- Closes and cools a servo's driver board. Distances run rearward from its seat; x and y as seen from behind.
- Seat: a recess 74 mm across, 0.4 mm deep. Four M2.5 threads at 34 mm radius, on the diagonals.
- Board: 70 mm across, from 5.9 to 7.5 mm, cut flat at x −30.2. At each cover screw its edge is hollowed to 8 mm radius, about a point 37.7 mm from the centre. Live plug pins reach 9.0 mm at x 30.5.
- Three transistor pairs, 6 × 5 mm, at x 22.8, y 7.5, −1.5 and −10.5, tops at 8.5 mm, 5 W each at peak. A soft pad, 25 × 7 × 1 mm, 3 W/m K, goes over them and needs 15% squeeze.
- Sockets facing −x, in front of the board: power, 10 × 5.2 mm, at y 0; two for buses at y ±12.2, on 9 mm wide board tongues, mouths at x −32.
- Address switch at (9, 25), levers to 10.4 mm; lamp at (1, 30).
- Removed on site with hand tools. 1,500 a year.

The transistors' heat decides the material: 6061-T6, milled from plate in three set-ups and black-anodised. A pedestal, 0.85 mm high, comes to 0.85 mm from their tops and squeezes the pad by 15%. Through the pad each pair sees 0.85 / (3 × 30) = 9.4 K/W, so 5 W costs 47 K. Peak current must therefore be short.

The cover is 73.9 mm across and 11.4 mm deep, with walls of about 1.3 mm and a 1.2 mm top, which stays 1.2 mm clear of the live pins. One side is cut flat at x −32, so the bus sockets end flush with it and plugs go straight in through three openings.

A window gives access to the address switch without removing the cover, and a 1.5 mm hole shows the lamp. Four bosses carry the screws, whose heads sink into notches open to the rim.

CAD program (CadQuery, mm):

```python
"""Driver cover.

The seat lies at z = -32.6 and the rear is toward -z: a point t mm behind the seat is at z = -32.6 - t.
BRIDGES, SWITCH_AT and LAMP_AT are places as seen from behind; the solid's own y runs the other way.
"""

import cadquery as cq

COVER_SCREW_CLEARANCE = 2.9
SEAT_Z = -32.6
PHASE_WAYS = (-2, 0, 2)
PLUG_PITCH = 4.5
COVER_D, COVER_BACK, COVER_WALL, COVER_TOP, COVER_FLAT, COVER_CORNER = 74, -44, 1.3, 1.2, 32, 3
COVER_SCREWS, COVER_TURN = 4, 45
COVER_SCREW_R, COVER_BOSS_R, COVER_NOTCH_W, COVER_NOTCH_Z = 34, 3.8, 5.2, -41.2
BOARD_T = 1.6
BOARD_Z = -38.5
BRIDGES = [(22.8, -k * PLUG_PITCH - 1.5) for k in PHASE_WAYS]
BRIDGE_SIZE, PAD_SIZE, PAD_CORNER = (6, 5, 1), (7, 25, 1), 1
PEDESTAL_Z = BOARD_Z - BOARD_T - BRIDGE_SIZE[2] - 0.85 * PAD_SIZE[2]
SWITCH_AT = (9, 25)
SWITCH_WINDOW = (6.4, 7.8)
LAMP_AT, LAMP_HOLE_D = (1, 30), 1.5
POWER_SIZE = (9, 10, 5.2)
BUS_Y = 12.2
TONGUE_W = 9
PORT_PLAY, PORT_CORNER = 0.5, 1.2


def front(z):
    return cq.Workplane("XY", origin=(0, 0, z))


def back(z):
    """The plane at z, looking toward the rear."""
    return cq.Workplane(cq.Plane(origin=(0, 0, z), xDir=(1, 0, 0), normal=(0, 0, -1)))


def at_screws(z, r=COVER_SCREW_R):
    return front(z).polarArray(r, COVER_TURN, 360, COVER_SCREWS)


def beyond_flat(x):
    """A block that holds everything on the +x side of x."""
    return cq.Workplane("YZ", origin=(x, 0, COVER_BACK)).rect(2 * COVER_D, 2 * COVER_D).extrude(2 * COVER_D)


def cover_room():
    depth = COVER_BACK + COVER_TOP - SEAT_Z
    return (
        front(SEAT_Z)
        .circle(COVER_D / 2 - COVER_WALL)
        .extrude(depth)
        .intersect(beyond_flat(COVER_WALL - COVER_FLAT))
        .cut(at_screws(SEAT_Z).circle(COVER_BOSS_R).extrude(depth))
        .edges("|Z")
        .filter(lambda e: abs(e.Center().y) > 1)
        .fillet(COVER_CORNER)
    )


def cover_port(y, z, width):
    """An opening for a plug, with its lower edge at z."""
    return (
        cq.Workplane("YZ", origin=(-COVER_FLAT, 0, 0))
        .center(y, z + POWER_SIZE[2])
        .rect(width + 2 * PORT_PLAY, 2 * POWER_SIZE[2])
        .extrude(COVER_WALL)
        .edges("|X")
        .fillet(PORT_CORNER)
    )


def pedestal():
    """The patch of the cover that takes the heat of the half bridges."""
    return (
        front(PEDESTAL_Z)
        .center(BRIDGES[1][0], -BRIDGES[1][1])
        .rect(*PAD_SIZE[:2])
        .extrude(COVER_BACK + COVER_TOP - PEDESTAL_Z)
        .edges("|Z")
        .fillet(PAD_CORNER)
    )


cover = (
    front(COVER_BACK)
    .circle((COVER_D - 0.1) / 2)
    .extrude(SEAT_Z - COVER_BACK)
    .faces(">Z").edges().chamfer(0.2)
    .faces("<Z").edges().chamfer(0.5)
    .intersect(beyond_flat(-COVER_FLAT))
    .cut(cover_room())
    .union(pedestal())
)

# seats for the screw heads, open to the rim
notches = (
    at_screws(COVER_NOTCH_Z, COVER_SCREW_R + COVER_NOTCH_W / 2)
    .slot2D(2 * COVER_NOTCH_W, COVER_NOTCH_W)
    .extrude(COVER_BACK - COVER_NOTCH_Z)
)
screw_holes = at_screws(SEAT_Z).circle(COVER_SCREW_CLEARANCE / 2).extrude(COVER_BACK - SEAT_Z)
cover = cover.cut(notches).cut(screw_holes)

switch_window = (
    back(COVER_BACK)
    .center(*SWITCH_AT)
    .rect(*SWITCH_WINDOW)
    .extrude(-COVER_TOP)
    .edges("|Z")
    .fillet(PORT_CORNER)
)
lamp_hole = back(COVER_BACK).center(*LAMP_AT).circle(LAMP_HOLE_D / 2).extrude(-COVER_TOP)
cover = cover.cut(switch_window).cut(lamp_hole)

cover = cover.cut(cover_port(0, BOARD_Z - PORT_PLAY, POWER_SIZE[1]))
for y in (-BUS_Y, BUS_Y):
    cover = cover.cut(cover_port(y, BOARD_Z - BOARD_T - PORT_PLAY, TONGUE_W))

result = cover
```
